A 55 g toy walks by swinging its legs with both feet on the floor. Design the left foot. The ankle axis lies 16.4 mm above the floor; x runs outward from the foot's inner side.

- It must roll forward freely and refuse to roll back. Use two rollers, 8 mm across and 2 wide, each with a 2 mm axle 7.9 long.
- The leg turns on the ankle axis from x = 3.0 to 7.5, in a 4.55 mm bore. Two spring leaves on it, from 3.4 mm above the axis, centre a 1.2 mm key.
- The leg's tail, 8.4 mm wide, reaches 11 mm below the axis. Stop it at 6.5 degrees each way.
- A wheel 28.4 mm across spins on the same axis, x = 10.9 to 19.9. Its hub runs from 7.7 to 19.1, with a 4.05 mm bore.
- For the kit's other builds, the heel carries a 2.6 mm peg on its inner side, 2.8 long, 17.6 mm behind the ankle axis and 7 mm above the floor.
- Load: 10 N on the tip.
- All fitted by hand. Dry. 100,000 a year.

Toe and heel are two hollow blocks with 1.2 mm walls, joined by a thin fin that carries the axle. Their facing walls stand 5.2 mm either side of the ankle and stop the leg's tail. A 10 N press about 26 mm ahead puts 10 × 26 / 10 = 26 N on the wall.

The axle is 4.4 mm thick in the leg, with the key on top, then 3.8 mm in the wheel. Its end is split and barbed, so the wheel snaps on.

The rollers stand 38.7 mm apart. Each axle snaps between four springy fingers through a 1.3 mm throat. The heel axle has a little travel, and its roller sits under a 20 degree wedge: rolling forward frees the roller, and dragging back jams it if friction exceeds tan 10° = 0.18. A 30 degree ramp over the axle lets the toy's weight hold the roller there.

ABS is springy enough for fingers and barbs. The injection mould parts along the sole and the middle of the axle. The slots and windows over the rollers open upward through the tops, so that the mould's upper half shapes the backs of the barbs. At the heel's peg the parting steps up to the peg's middle, 4 mm above the sole. Drafted like the rest, the wall below it would hold the mould's lower half by 4 × tan 1° = 0.07 mm, so that strip of wall is drafted 3 degrees the other way. It is cut 0.05 mm deep at the peg's middle and 0.33 mm at the sole, which leaves 1.2 - 0.33 = 0.87 mm of wall.

The model, in CadQuery:

```python
"""Left foot."""

import math
import cadquery as cq

WALL = 1.2
DRAFT = 1
PLAY = 0.25  # running fits, on the diameter
SHUT_OFF = 3  # the draft where steel shuts on steel
SEAT = 3  # the plain, gripping end of a peg
LEAD_IN = 0.3
HIP = (0, 43.5)
PIVOT_RISE = 18.8  # hip shaft to the leg's pivot
LEG_LENGTH = 46  # pivot to ankle
THROW = 1.8  # of the cams that swing the legs
CRANK = 30  # the right cam's angle as it stands; the left one is opposite
FOOT_X = 9.5
LINK_X = 12.5
LINK_BOSS_T = 4.5
SOLE_TOE, SOLE = 2.2, 3
TOE_STEP = [(-14.5, SOLE_TOE), (-13, SOLE)]
TOE_PLAN = [(0, -5.2), (0, -24.4, 1.5), (7.8, -27.9, 16), (15, -24.8, 1.5), (16.5, -17, 25), (16.5, -5.2, 1.4)]
TOE_SIDE = [(-30, SOLE_TOE), *TOE_STEP, (-2, SOLE), (-2, 18), (-8, 18, 2), (-17, 12.5, 60), (-30, 3.9)]
WHEEL_ARCH = [(-11.4, 0), (-19.4, 22)]
ARCH_X, FOOT_EDGE = 7.6, 0.6
HEEL_PLAN = [(0, 5.2, 1.2), (7.9, 5.2, 1.2), (7.9, 11.5, 0.4), (10.8, 11.5, 1.2), (10.8, 20.4, 1.2), (0, 20.4, 1.2)]
HEEL_SIDE = [(2, SOLE), (22, SOLE), (22, 5.8), (12.5, 17, 1.5), (2, 10.2)]
HEEL_WINDOW = (3.4, 6.4, 6.8, 10.4)
FIN_X = (0.9, 2.7)
FIN_SIDE = [(-6.2, SOLE), (6.2, SOLE), (6.2, 12), (12.5, 16), (14.6, 14.2), (10.3, 21.2, 1.5), (5, 23.2, 2), (-5.6, 21.2, 1.5), (-6.2, 17)]
SKIRT_SIDE = [(-6.2, SOLE), (4.6, SOLE), (4.6, 12.2), (-3.4, 17.4), (-6.2, 17.4)]
AXLE_D, AXLE_ROOT_D, AXLE_END, AXLE_SLIT, BARB, BARB_L = 3.8, 4.4, 20.5, (1.2, 8), 0.45, 1.2
KEY_W, KEY_R = 1.2, 3.8
HEEL_PEG, HEEL_PEG_D, HEEL_PEG_L = (17.6, 7), 2.6, 2.8
ROLLER_D = 8
ROLLER_W = 2
ROLLER_PIN = 2
ROLLERS = [(8.2, -20.7), (5.4, 18)]
CROSS_W = 6.2
ROLLER_SEATS = [(-3.8, 2.7, 0, 3.1), (-0.6, 4.4, 0.3, 2.85)]  # toe, heel: the slot's ends, the axle's travel, the top of the barbs
WEDGE_ANGLE, WEDGE_GAP = 20, 0.02  # over the heel roller; it locks from a friction of tan 10 = 0.18
RAMP_ANGLE = 30  # over its axle: the robot's weight keeps the roller against the wedge, whatever the mould leaves of the gap
FINGER, FINGER_LEAD, FINGER_BARB, AXLE_PAD = (1.5, 0.9), 1.1, 0.35, 1.6
SLOPE, SHUT_SLOPE = math.tan(math.radians(DRAFT)), math.tan(math.radians(SHUT_OFF))
ORIGIN = (0, 0)


def polar(r, degrees, centre=ORIGIN):
    return centre[0] + r * math.cos(math.radians(degrees)), centre[1] + r * math.sin(math.radians(degrees))


def bearing(a, b):
    return math.degrees(math.atan2(b[1] - a[1], b[0] - a[0]))


def leg_angle(cam_angle):
    return bearing((0, PIVOT_RISE), polar(THROW, cam_angle)) + 90


PIVOT = (HIP[0], HIP[1] + PIVOT_RISE)
CAM_ANGLES = {1: CRANK + 180, -1: CRANK}
LEG_ANGLES = {s: leg_angle(a) for s, a in CAM_ANGLES.items()}
ANKLES = {s: polar(LEG_LENGTH, a - 90, PIVOT) for s, a in LEG_ANGLES.items()}
AXLE_Z = round(ANKLES[1][1], 1)


def outline(corners, z=0, inset=0, plane="XY"):
    """A wire through corners (x, y, radius), drawn in by inset."""
    points = [cq.Vector(c[0], c[1], z) for c in corners]
    turn = math.copysign(1, sum(a.cross(b).z for a, b in zip(points, points[1:] + points[:1])))
    ways = [(b - a).normalized() for a, b in zip(points, points[1:] + points[:1])]
    inward = [cq.Vector(-w.y, w.x, 0) * turn for w in ways]
    points = [p + (inward[k - 1] + inward[k]) * (inset / (1 + inward[k - 1].dot(inward[k]))) for k, p in enumerate(points)]
    sides = [(b - a).Length for a, b in zip(points, points[1:] + points[:1])]
    bends = [math.atan2(ways[k - 1].cross(w).z, ways[k - 1].dot(w)) for k, w in enumerate(ways)]
    backs = [max(c[2] - inset * math.copysign(1, b * turn), 0.2) * math.tan(abs(b) / 2) if len(c) > 2 else 0 for c, b in zip(corners, bends)]
    fits = [min(1, 0.98 * side / (a + b + 1e-9)) for side, a, b in zip(sides, backs, backs[1:] + backs[:1])]
    backs = [back * min(fits[k - 1], fits[k]) for k, back in enumerate(backs)]
    edges = []
    for k, p in enumerate(points):
        if backs[k]:
            edges.append(cq.Edge.makeTangentArc(p - ways[k - 1] * backs[k], ways[k - 1], p + ways[k] * backs[k]))
        after = (k + 1) % len(points)
        edges.append(cq.Edge.makeLine(p + ways[k] * backs[k], points[after] - ways[k] * backs[after]))
    return cq.Wire.assembleEdges(edges).moved(cq.Plane.named(plane).location)


def loft(sections):
    return cq.Workplane(obj=cq.Solid.makeLoft(sections, ruled=True))


def drafted(corners, z0, z1, inset=0):
    """A wall that narrows from z0 to z1."""
    return loft([outline(corners, z0, inset), outline(corners, z1, inset + abs(z1 - z0) * SLOPE)])


def across(corners, plane, start=-40, end=40, inset=0):
    """A profile that runs straight through a piece."""
    return loft([outline(corners, z, inset, plane) for z in (start, end)])


def shut_off(x0, x1, y0, y1, base, tip):
    """The room that a pad of the mould takes; the sizes hold at its tip, and it widens toward its base."""
    return loft([outline(oblong(x0, x1, y0, y1), z, -abs(z - tip) * SHUT_SLOPE) for z in (base, tip)])


def oblong(x0, x1, y0, y1, *radius):
    return [(x0, y0, *radius), (x1, y0, *radius), (x1, y1, *radius), (x0, y1, *radius)]


def turned(profile, origin):
    """A round feature along X through (diameter, x)."""
    corners = [(profile[0][1], 0), *((x, d / 2) for d, x in profile), (profile[-1][1], 0)]
    return cq.Workplane("XY", origin=origin).polyline(corners).close().revolve(360, (0, 0), (1, 0))


def peg(d, root, tip, origin):
    """A drafted peg that ends in a plain seat and a lead-in."""
    way, stem = math.copysign(1, tip - root), abs(tip - root) - SEAT
    start = [(d + 2 * SLOPE * stem, root), (d, tip - way * SEAT)] if stem > 0.6 else [(d, root)]
    return turned([*start, (d, tip - way * LEAD_IN), (d - 2 * LEAD_IN, tip)], origin)


def roller_slots(x, y, front, back, travel, barbs):
    """The openings over a roller as (x0, x1, y0, y1, z): its long slot, and a window over each pair of barbs."""
    slot, pin = (ROLLER_W + PLAY) / 2, (ROLLER_PIN + PLAY) / 2
    windows = [(a, b, y - pin - travel, y + pin, barbs) for a, b in ((x - CROSS_W / 2, x - slot), (x + slot, x + CROSS_W / 2))]
    return (x - slot, x + slot, y + front, y + back, SOLE), *windows


def foot_block(plan, side, wall, arch):
    open_below = [(y, z if z > SOLE else -SOLE, *r) for y, z, *r in side if (y, z) not in TOE_STEP]
    block = drafted(plan, 0, 24, wall).intersect(across(open_below if wall else side, "YZ", inset=wall))
    if not wall:
        tops = [f for f in block.faces().vals() if f.normalAt().z > 0.3]
        top_edges = [e for f in tops for e in f.Edges()]
        rim = [e for e in top_edges if sum(e.isSame(other) for other in top_edges) == 1]
        block = block.newObject(rim).fillet(FOOT_EDGE)
    if arch:
        block = block.cut(loft([outline(oblong(ARCH_X - z * SLOPE, 30, y, 0), z, -wall) for y, z in WHEEL_ARCH]))
    return block


def roller_seat(x, y, front, back, travel, barbs):
    """The axle snaps in between the barbs of four springy fingers, and its ends bear under two pads."""
    (x0, x1, *_), (end0, _, y0, y1, _), (_, end1, *_) = roller_slots(x, y, front, back, travel, barbs)
    centre, throat, end = ROLLER_D / 2, ROLLER_PIN / 2 - FINGER_BARB, barbs - FINGER_LEAD
    half = [(ROLLER_PIN / 2 + 0.1, end), (throat, barbs - LEAD_IN), (throat, barbs)]
    mouth = [*((y + w, z) for w, z in half), (y1, barbs), (y1, 20), (y0, 20), (y0, barbs), *((y - w, z) for w, z in half[::-1])]
    seat = (
        drafted(oblong(x0 - FINGER[0], x1 + FINGER[0], y0 - FINGER[1], y1 + FINGER[1]), 18, end, (end - 18) * SLOPE)
        .cut(across(mouth, "YZ"))
        .cut(loft([outline(oblong(x0, x1, y - centre, y + centre), z, (z - end) * SLOPE * 0.6) for z in (end, 20)]))
    )
    ramp = math.radians(RAMP_ANGLE if travel else 0)
    bearing_face = [(at, centre + (ROLLER_PIN / 2 + 0.02 - (at - y) * math.sin(ramp)) / math.cos(ramp)) for at in (y0 - 0.2, y1 + 0.2)]
    for at, way in ((end0, -1), (end1, 1)):
        pad = drafted(oblong(at, at + way * AXLE_PAD, y0, y1), 18, centre, -0.2)
        seat = seat.union(pad.intersect(across([*bearing_face, (y1 + 0.2, 18), (y0 - 0.2, 18)], "YZ")))
    if travel:  # the roller slips under this wedge as the foot slides forward; dragged back, it locks there at once
        angle, nose = math.radians(WEDGE_ANGLE), y0 - FINGER[1]
        under = [(at, centre + (centre + WEDGE_GAP + (at - y) * math.sin(angle)) / math.cos(angle)) for at in (nose, y + front)]
        seat = seat.union(across([*under, (y + front, 18), (nose - 0.25, 18)], "YZ", x0 - 0.1, x1 + 0.1))
    return seat


def make_left_foot():
    root = LINK_X + LINK_BOSS_T - FOOT_X
    toe, heel = foot_block(TOE_PLAN, TOE_SIDE, 0, True), foot_block(HEEL_PLAN, HEEL_SIDE, 0, False)
    foot = (
        toe.union(heel)
        .cut(foot_block(TOE_PLAN, TOE_SIDE, WALL, True))
        .cut(foot_block(HEEL_PLAN, HEEL_SIDE, WALL, False))
    )
    for plan, side in ((oblong(0, FIN_X[1] - 0.3, -20, 20), SKIRT_SIDE), (oblong(*FIN_X, -20, 20), FIN_SIDE)):
        foot = foot.union(drafted(plan, 0, 24).intersect(across(side, "YZ")))
    for at, sizes, block in zip(ROLLERS, ROLLER_SEATS, (toe, heel)):
        below = cq.Workplane("XY", origin=(0, at[1] - 6, 0)).box(20, 12, SOLE + 0.5, centered=False)
        foot = foot.union(roller_seat(*at, *sizes).intersect(block.union(below)))
        for *opening, start in roller_slots(*at, *sizes):
            foot = foot.cut(loft([outline(oblong(*opening), start), outline(oblong(*opening), 20, (start - 20) * SLOPE)]))
    foot = foot.cut(drafted(oblong(*HEEL_WINDOW), 20, 11, -9 * SLOPE))
    # The link bears on a land under the axle
    land = [(FIN_X[1] - 1, SOLE), (FIN_X[1] - 0.04, SOLE), (FIN_X[1] + 0.1, AXLE_Z), (FIN_X[1] - 1, AXLE_Z)]
    foot = foot.union(
        across(land, "XZ").intersect(shut_off(0, 10, -AXLE_ROOT_D / 2 - 0.1, AXLE_ROOT_D / 2 + 0.1, SOLE, AXLE_Z))
    )
    # The axle: a key for the leg link at its root, and a split, barbed end for the wheel
    centre = (0, 0, AXLE_Z)
    axle = (
        turned([(AXLE_D + 2 * BARB, AXLE_END - BARB_L), (AXLE_D + 2 * BARB, AXLE_END - BARB_L + 0.2), (AXLE_D - 0.4, AXLE_END)], centre)
        .intersect(cq.Workplane("XY", origin=centre).box(60, 10, AXLE_D * 0.7))
        .union(turned([(AXLE_ROOT_D, FIN_X[1] - 1), (AXLE_ROOT_D, root), (AXLE_D, root), (AXLE_D, AXLE_END - BARB_L), (AXLE_D - 0.6, AXLE_END)], centre))
        .cut(across(oblong(AXLE_END - AXLE_SLIT[1], AXLE_END + 2, -AXLE_SLIT[0] / 2, AXLE_SLIT[0] / 2, 0.6), "XY"))
        .union(across(oblong(FIN_X[1] - 1, root - LEAD_IN, -KEY_W / 2, KEY_W / 2), "XY", AXLE_Z, AXLE_Z + KEY_R))
    )
    foot = foot.union(axle)
    # Under the heel's peg, where the mould's lower half reaches up to the peg's middle, the wall is drafted the other way
    (behind, middle), half = HEEL_PEG, HEEL_PEG_D / 2 + 0.5
    foot = foot.cut(shut_off(-1, middle * SLOPE + 0.05, behind - half, behind + half, 0, middle))
    return foot.union(peg(HEEL_PEG_D, 0.6, -HEEL_PEG_L, (0, *HEEL_PEG)))


result = make_left_foot()
```
